At the outer edge of a prosthetic foot's ball sits a link 11.5 mm wide that carries the forefoot's cross shaft, and this part is its outer half, 5.75 mm thick. Taking the front of its two M2.5 screws as datum, the second screw is 15 mm behind and 2 mm below, the 6 mm shaft is 9.5 mm behind and 9 mm above and ends 1.7 mm inside the outer face in a countersunk screw with an 8 mm head that may not stand out, the ground is 10 mm below, and the next link's socket, of 4.3 mm radius, turns up by 65 degrees about a point 18.3 mm behind and 1.5 mm below. The toe link in front has its rear screw 14.1 mm ahead of the datum, and reaches into this link with a tooth 4.5 mm wide and a 1.1 mm wall at each side. A 2.2 mm metal plate that guides a 1.5 mm cord hangs on the shaft and the rear screw at the mid-plane, rubber elastics are anchored 5.6 mm above the front screw and 5.6 mm below the rear one, and the wearer's whole 981 N can come on this link; 20 a year.

Only 20 a year of an intricate shape means sintering, in PA12.

The shaft sits in a boss of 6.5 mm radius with a 6.3 mm bore. Beside the guide plate, the countersinks and the shaft's sunk end, the two halves together bear on about 6.4 mm of shaft, so 981 N gives 981 / (6.4 × 6) = 26 MPa. The countersink takes the end screw's head flush with the outer face.

Behind, a knuckle of 4.2 mm radius fills the neighbour's socket with 0.1 mm to spare, and the rear elastic's eye lies under it, so the joint opens at the sole as the toes rise.

The front elastic's pocket runs toward the shaft. It narrows to a 2 mm slot for the thin tail, which leaves 1.3 mm of wall to the bore. At the outer face the countersink thins this wall to 0.3 mm; that rim may come out ragged, but the shaft ends deeper and does not bear on it.

The guide plate's recess has 0.25 mm of play all round. At the front, this half carries the cord's hump across the full channel, so that no seam lies under the cord.

The model, in CadQuery:

```python
"""Mirrored ball link head half."""

import math
import cadquery as cq

LINK_W = 11.5
HALF_W = LINK_W / 2
FACE, FACE_GAP = 7, 0.1  # from a screw to the link's flat end face; two faces meet when their joint is straight
JOINT_SPAN, WIDE_SPAN = 2 * FACE + FACE_GAP, 15.1  # between the screws on both sides of a joint; the ball and heel joints are the wide ones
BALL_SPAN = 15
ROLLER_DROP = 2  # the joint behind the ball link lies lower, and opens at the sole
PAD_Z = -10
NOSE_R, NOSE_Z = 2, -4  # the links roll on these noses, just under the tendon, so that its pull holds the toes straight
TOOTH_ROOT, TOOTH_ROOT_R, TOOTH_TIP, TOOTH_TIP_R, TOOTH_HALF_W = (6.5, 0.8), 1.7, (9.2, 0.3), 1.4, 2.25  # from a link's rear screw; it keeps the next link in line
KNUCKLE = (3.3, 0.5)
KNUCKLE_R = 4.2
PRINT_PLAY = 0.25
LUG_END_R = 1.2
LINK_EDGE_R = 0.6
FLANGE_R, FLANGE_T, RECESS_R, RECESS_T = 8.3, 1.1, 5.5, 1.3  # a side wall of each link laps over the next
LUG_Y, LUG_Z, LUG_R, LUG_BORE = 3, 5.6, 2.75, 2.7
LUG_TOP = LUG_Z + LUG_R
CONE_ROOM = 4.1
BALL_CONE_ROOM_L, TAIL_ROOM, TAIL_ROOM_X = 3.8, 2, 5.2  # in the ball link's ramp the pocket narrows to a slot for the tail, and leaves a wall to the shaft's bore
LINK_SCREW_HOLE = 2.7
HEAD_BORE = 5
HEAD_DEPTH = 2.7
PEG_D, PEG_L = 2, 1.2  # pegs on the head half locate the nut half
CORE_WALL = 1
CORE_END = 3.7
CORE_TOP = 2.3
TENDON_D = 1.5
SLOT_HALF_W, SLOT_FLOOR, SLOT_ROOF = 1.2, -4.35, -2.3  # the tendon's channel under the screws
LOW_TENDON_Z = SLOT_ROOF - TENDON_D / 2
FAIRLEAD_R, FAIRLEAD_X, FAIRLEAD_ANGLE, LIP_X = 14, 4, 13, 2  # it rides on a hump in each end of a link; in tip and ball link on a lip of the head half that has no seam
SADDLE_R = 6
SADDLE_X = 16.8
SADDLE_EYE_R = 4.6
SADDLE = SADDLE_X, LOW_TENDON_Z - ROLLER_DROP + TENDON_D / 2 + SADDLE_R
BALL_SHAFT = (9.5, 9)  # from the ball link's front screw
BOSS_R = 6.5
SHAFT_SCREW_HEAD = 8
SHAFT_HOLE = 6.3  # in the printed links
SHAFT_CSK_D = SHAFT_SCREW_HEAD + 0.3


def polar(centre, r, angle):
    return centre[0] + r * math.cos(math.radians(angle)), centre[1] + r * math.sin(math.radians(angle))


def shifted(a, b):
    return a[0] + b[0], a[1] + b[1]


def bearing(a, b):
    return math.degrees(math.atan2(b[1] - a[1], b[0] - a[0]))


def roller(centre, r):
    """A circle that an outline wraps round; with a negative radius it lies outside the outline."""
    return *centre, r, "wrapped"


def tangent(a, ra, b, rb):
    """The slope of the line that touches two circles, which lie to its left if their radii are positive."""
    return bearing(a, b) + math.degrees(math.asin((ra - rb) / math.dist(a[:2], b[:2])))


def outline(wp, corners):
    """A closed profile through sharp corners (x, z), rounded corners (x, z, radius) and rollers."""
    corners = list(corners)
    pairs = list(zip(corners, corners[1:] + corners[:1]))
    sense = math.copysign(1, sum(a[0] * b[1] - a[1] * b[0] for a, b in pairs))
    radius = lambda c: sense * c[2] if len(c) == 4 else 0
    slopes, bends = [tangent(a, radius(a), b, radius(b)) for a, b in pairs], []
    for c, come, go in zip(corners, slopes[-1:] + slopes, slopes):
        if r := radius(c):
            turn = (go - come) % math.copysign(360, r)
            bends.append([polar(c, r, come + turn * k / 2 - 90) for k in range(3)])
        elif len(c) == 3:
            turn = (go - come + 180) % 360 - 180
            r = math.copysign(c[2], turn)
            centre = polar(c, r / math.cos(math.radians(turn / 2)), come + turn / 2 + 90)
            bends.append([polar(centre, r, come + turn * k / 2 - 90) for k in range(3)])
        else:
            bends.append([c])
    wp = wp.moveTo(*bends[0][0])
    for i, bend in enumerate(bends):
        if i:
            wp = wp.lineTo(*bend[0])
        if len(bend) == 3:
            wp = wp.threePointArc(bend[1], bend[2])
    return wp.close()


def prism(corners, y0, y1):
    """Extrudes a side-view outline from y0 to y1."""
    return outline(cq.Workplane("XZ", origin=(0, y1, 0)), corners).extrude(y1 - y0)


def rod_x(x0, x1, y, z, d):
    return cq.Workplane("YZ", origin=(min(x0, x1), y, z)).circle(d / 2).extrude(abs(x1 - x0))


def rod_y(centre, y0, y1, d):
    return cq.Workplane("XZ", origin=(0, y1, 0)).moveTo(*centre).circle(d / 2).extrude(y1 - y0)


def link_blank(profile):
    return prism(profile, -HALF_W, 0).faces("<Y").edges().fillet(LINK_EDGE_R)


def link_end(screw, way, top=LUG_TOP):
    """Corners of a link's end: the top of its flat face, and the nose under it."""
    return shifted(screw, (way * FACE, top)) + (LUG_END_R,), roller(shifted(screw, (way * (FACE - NOSE_R), NOSE_Z)), NOSE_R)


def along_link(section, x0, x1, screw, up):
    """Extrudes a (y, z) section, given for a lug on top, from x0 to x1."""
    corners = [(y, screw[1] + up * z, *r) for y, z, *r in section]
    return outline(cq.Workplane("YZ", origin=(min(x0, x1), 0, 0)), corners).extrude(abs(x1 - x0))


def lug(part, screw, way, room, up=1, roofed=False):
    """The eye for an elastic, from the screw to the joint's face, and the pocket behind it for cone and tail."""
    x, wall, floor, far = screw[0], CONE_ROOM / 2 - LUG_Y, LUG_Z - CONE_ROOM / 2, 12
    part = part.cut(rod_x(x - way, x + way * (FACE + 1), -LUG_Y, screw[1] + up * LUG_Z, LUG_BORE))
    roof = (wall, floor + CONE_ROOM, 2) if roofed else (wall, far)
    part = part.cut(along_link([(-far, floor), (wall, floor, 2), roof, (-far, roof[1])], x, x - way * room, screw, up))
    if not roofed:
        side, top = -HALF_W - 0.1, LUG_TOP + 0.1
        section = [(side, floor), (side, top, LUG_R + 0.2), (-1, top), (-1, far), (-far, far), (-far, floor)]
        part = part.cut(along_link(section, x - way, x + way * (FACE + 1), screw, up))
    return part


def flange(screw, up=1, depth=4.9):
    """The side wall on a link's rear end."""
    x, z = screw
    corners = [(x + u, z + up * v) for u, v in ((0, 1.2), (7.4, 1.2), (9.5, -1), (9.5, -depth), (0, -depth))]
    y0, y1 = -HALF_W, -HALF_W + FLANGE_T
    return rod_y(screw, y0, y1, 2 * FLANGE_R).intersect(prism(corners, y0, y1))


def recess(screw):
    """The step in a link's front end that takes its neighbour's side wall."""
    x, z = screw
    step = [(x + u, z + v, *r) for u, v, *r in ((-11, 2.2), (-RECESS_R, 2.2), roller((0, 0), -RECESS_R), (1, -7.8), (1, -12), (-11, -12))]
    return prism(step, -HALF_W, -HALF_W + RECESS_T)


def tooth_gap():
    """In front of a link's first screw, for the tooth of the link before."""
    tip, root = shifted(TOOTH_TIP, (-JOINT_SPAN, 0)), shifted(TOOTH_ROOT, (-JOINT_SPAN, 0))
    return prism([roller(tip, TOOTH_TIP_R + PRINT_PLAY), roller(root, TOOTH_ROOT_R + PRINT_PLAY)], -TOOTH_HALF_W - PRINT_PLAY, 0)


def fairlead(screw, way):
    """The floor of the tendon's channel, from under a screw over the hump and out of the link's end."""
    apex = FAIRLEAD_X, SLOT_FLOOR + FAIRLEAD_R / math.cos(math.radians(FAIRLEAD_ANGLE)) - FAIRLEAD_R
    return [(screw[0] + way * u, screw[1] + v, *r) for u, v, *r in (polar(apex, -FAIRLEAD_X, FAIRLEAD_ANGLE), (*apex, FAIRLEAD_R), polar(apex, 5, -FAIRLEAD_ANGLE))]


def mouth(screw, way):
    """Corners of the tendon's channel at a link's end, from its floor round to its roof under the screw."""
    floor = fairlead(screw, way)
    return [*floor, (floor[-1][0], screw[1] + SLOT_ROOF), shifted(screw, (0, SLOT_ROOF))]


def lip(profile, screw, way):
    """Under a fairlead the head half reaches across the whole channel, and the nut half stands back."""
    start, hump, end = fairlead(screw, way)
    xs, zs = (screw[0] + way * LIP_X, end[0]), (-12, screw[1] + SLOT_ROOF)
    ledge = prism(profile, 0, SLOT_HALF_W - 0.1)
    for corners in ([(start[0], zs[0]), start, hump, end, (end[0], zs[0])], [(xs[0], zs[0]), (xs[0], zs[1]), (xs[1], zs[1]), (xs[1], zs[0])]):
        ledge = ledge.intersect(prism(corners, 0, SLOT_HALF_W - 0.1))
    return ledge


def core(*corners):
    return prism([(x, z, 0.8) for x, z in corners], -HALF_W + CORE_WALL, 0)


BALL_SCREWS = ((0, 0), (BALL_SPAN, -ROLLER_DROP))
WIDE_FACE = (WIDE_SPAN - FACE_GAP) / 2


def tendon_saddle_room():
    """It hangs on the ball shaft and on the ball link's rear screw, and its curve lies within the knuckle."""
    corners = [
        roller(BALL_SHAFT, SADDLE_EYE_R),
        roller(BALL_SCREWS[1], LINK_SCREW_HOLE / 2 + 0.8),
        roller(SADDLE, SADDLE_R),
        (*polar(SADDLE, SADDLE_R + 0.1, -14), 0.6),
        (14.4, 4, 3),
    ]
    return outline(cq.Workplane("XZ"), corners).offset2D(PRINT_PLAY).extrude(SLOT_HALF_W)


def ball_head_half():
    """The link on the ball shaft: its front lug lies on top, inside the ramp up to the boss, and its rear lug at the sole, under the knuckle."""
    front, rear = BALL_SCREWS
    pole, end, low = shifted(rear, KNUCKLE), BALL_SPAN + WIDE_FACE, LOW_TENDON_Z - ROLLER_DROP
    profile = [
        *link_end(front, -1, LUG_TOP - 0.4),
        (1.4, PAD_Z, 2),
        (end, PAD_Z, LUG_END_R),
        (end, -5.4),
        polar(pole, KNUCKLE_R + 0.02, -62),
        roller(pole, KNUCKLE_R),
        polar(pole, KNUCKLE_R + 0.02, 130),
        roller(BALL_SHAFT, BOSS_R),
    ]
    tail_slot = [roller((x, LUG_Z), TAIL_ROOM / 2) for x in (BALL_CONE_ROOM_L / 2, TAIL_ROOM_X)]
    tendon_slot = [
        *mouth(front, -1)[::-1],
        (CORE_END, low),
        (end + 1, low),
        (end + 1, 5),
        (BALL_SPAN + 1, 5),
        (CORE_END + 1, 0),
        (CORE_END + 1, SLOT_ROOF),
    ]

    part = link_blank(profile)
    part = lug(part, front, -1, room=BALL_CONE_ROOM_L, roofed=True)
    part = part.cut(prism(tail_slot, -HALF_W, TAIL_ROOM / 2 - LUG_Y))
    part = lug(part, rear, 1, room=7.4, up=-1)
    part = (
        part.union(lip(profile, front, -1))
        .union(flange(rear, up=-1, depth=FACE))
        .cut(recess(front))
        .cut(tooth_gap())
        .cut(prism(tendon_slot, -SLOT_HALF_W, 0))
        .cut(rod_x(CORE_END, end + 1, 0, low, 2 * SLOT_HALF_W))
        .cut(tendon_saddle_room())
        .cut(core((CORE_END, -4.4), (BALL_SPAN - CORE_END, -4.4), (BALL_SPAN - CORE_END, CORE_TOP), (CORE_END, CORE_TOP)))
        .union(rod_y((2.4, -7.2), 0, PEG_L, PEG_D))
    )

    # the shaft's bore with the countersink for its end screw, and the counterbored link screws
    outside = cq.Workplane("XZ", origin=(0, -HALF_W, 0))
    part = part.copyWorkplane(outside).pushPoints([BALL_SHAFT]).cskHole(SHAFT_HOLE, SHAFT_CSK_D, 90)
    part = part.copyWorkplane(outside).pushPoints(BALL_SCREWS).cboreHole(LINK_SCREW_HOLE, HEAD_BORE, HEAD_DEPTH)
    return part.mirror("XZ")


result = ball_head_half()
```
